A small motor turns a quadcopter's rotor through a right-angle bevel pair with a ratio of 2.75, and this is the driving gear. Distances count from the point where the two axes cross: the motor's face is at 8 mm, with a boss 0.4 mm high, and its 1 mm shaft ends at 3.5 mm, with a flat 0.35 mm from its centre that begins at 7.2 mm. The mating wheel has 22 straight teeth of module 0.35 and 20° pressure angle, 0.39 mm thick at the outer pitch circle, with an addendum of only 0.18 mm. The gearbox floor rises toward the motor with its draft, and under the gear it lies 2.2 mm below the motor's axis. The gear passes up to 1.24 mN m at up to 42,000 rpm, with a film of grease, and must not rattle on the shaft. The yearly need is 4,000.

With 22 teeth opposite, a ratio of 2.75 means 8 teeth. So few would be undercut by a normal mate; the wheel's short addendum avoids that, and the pinion takes a long one of 0.42 mm. Its teeth are 0.61 mm thick, which leaves 0.1 mm of backlash. At a mean radius of about 1.2 mm they carry 1.24 / 1.2 = 1 N.

That suits moulded PA6. The mould parts behind the teeth: one half forms the teeth, the other the hub and the bore.

The outside is trimmed to 4 mm, which clears the floor by 0.2 mm. The hub ends at 7.2 mm, where the shaft's flat begins, and clears the motor's boss by 0.4 mm. The flatted bore is blind, so the gear seats on the shaft's tip and needs no gauge when pressed on. At 0.97 ±0.03 mm it is tight or just touching all round, and about 0.5 mm of wall remains under the tooth roots at its end.

The part in FreeCAD (millimetres):

```python
"""Pinion."""

from math import acos, asin, atan, cos, hypot, pi, radians, sin, sqrt, tan
import FreeCAD as App
import Part
from FreeCAD import Vector

ARM_TIP = 61
ROTOR_X = 56
BOX_L = 13
BOX_X = ARM_TIP - BOX_L
DRAFT = 0.5
LEAD_IN = 0.3
MOTOR_X = BOX_X  # its face bears on the gearbox's walls and sill, which sets the mesh
MOTOR_SHAFT_D, MOTOR_SHAFT_L, MOTOR_FLAT, MOTOR_FLAT_Z = 1, 4.5, 0.35, 0.8
MODULE, PRESSURE_ANGLE, PINION_TEETH, WHEEL_TEETH = 0.35, 20, 8, 22
PINION_ADDENDUM, WHEEL_ADDENDUM, TIP_CLEARANCE = 0.42, 0.18, 0.13  # at the outer pitch circles
PINION_TOOTH = 0.61
PINION_D, PINION_TOE, PINION_HEEL = 4, 2.7, 4.2  # both gears are measured from the cones' common apex
PINION_BACK = ROTOR_X - MOTOR_X - MOTOR_FLAT_Z
PINION_BORE = 0.97


def flatted(d, flat, play=0):
    """Section of a round with a flat at this y, widened all round by half the play."""
    r = (d + play) / 2
    y = flat + play / 2
    x = sqrt(r**2 - y**2)
    arc = Part.Arc(Vector(x, y, 0), Vector(0, -r, 0), Vector(-x, y, 0))
    line = Part.LineSegment(Vector(-x, y, 0), Vector(x, y, 0))
    return Part.Face(Part.Wire([arc.toShape(), line.toShape()]))


def bevel_section(teeth, mate, tooth, addendum, dedendum, height, phase):
    """Spherical involute teeth, cut square to the axis at this height above the apex."""
    pitch = atan(teeth / mate)
    cone = MODULE * hypot(teeth, mate) / 2
    base = asin(sin(pitch) * cos(radians(PRESSURE_ANGLE)))
    tip, root = pitch + atan(addendum / cone), pitch - atan(dedendum / cone)

    def involute(slope):
        return acos(cos(slope) / cos(base)) / sin(base) - acos(tan(base) / tan(slope)) if slope > base else 0

    def point(slope, flank, number):
        half = tooth / (MODULE * teeth) + involute(pitch) - involute(slope)
        turn = radians(phase) + 2 * pi * number / teeth + flank * half
        return Vector(height * tan(slope) * cos(turn), height * tan(slope) * sin(turn), height)

    def line(start, end):
        return Part.LineSegment(start, end).toShape()

    def spline(points):
        curve = Part.BSplineCurve()
        curve.interpolate(points)
        return curve.toShape()

    start = max(base, root)
    flank_slopes = [start, (2 * start + tip) / 3, (start + 2 * tip) / 3, tip]
    edges = []
    for k in range(teeth):
        if root < base:
            edges.append(line(point(root, -1, k), point(base, -1, k)))
        edges.append(spline([point(slope, -1, k) for slope in flank_slopes]))
        edges.append(line(point(tip, -1, k), point(tip, 1, k)))
        edges.append(spline([point(slope, 1, k) for slope in reversed(flank_slopes)]))
        if root < base:
            edges.append(line(point(base, 1, k), point(root, 1, k)))
        edges.append(line(point(root, 1, k), point(root, -1, k + 1)))
    return Part.Wire(edges)


form = (PINION_TEETH, WHEEL_TEETH, PINION_TOOTH, PINION_ADDENDUM, WHEEL_ADDENDUM + TIP_CLEARANCE)
pinion = Part.makeLoft([bevel_section(*form, height, phase=90) for height in (PINION_TOE, PINION_HEEL)], True, True)

# the cylinder's seam is turned into a gap between teeth
blank = Part.makeCylinder(PINION_D / 2, PINION_BACK)
blank.rotate(Vector(0, 0, 0), Vector(0, 0, 1), 180 / PINION_TEETH)
pinion = pinion.common(blank)

hub_l = PINION_BACK - PINION_HEEL
hub = Part.makeCone(PINION_D / 2, PINION_D / 2 - hub_l * tan(radians(DRAFT)), hub_l, Vector(0, 0, PINION_HEEL))
pinion = pinion.fuse(hub)

bore = flatted(MOTOR_SHAFT_D, MOTOR_FLAT, PINION_BORE - MOTOR_SHAFT_D)
bore.translate(Vector(0, 0, PINION_BACK))
pinion = pinion.cut(bore.extrude(Vector(0, 0, MOTOR_FLAT_Z - MOTOR_SHAFT_L)))

# lead-in around the mouth of the bore
mouth = [e for e in pinion.Edges if e.BoundBox.ZMin > PINION_BACK - 0.01 and e.BoundBox.XMax < PINION_D / 4]
pinion = pinion.makeChamfer(LEAD_IN, mouth)

result = pinion
Part.show(result)
```
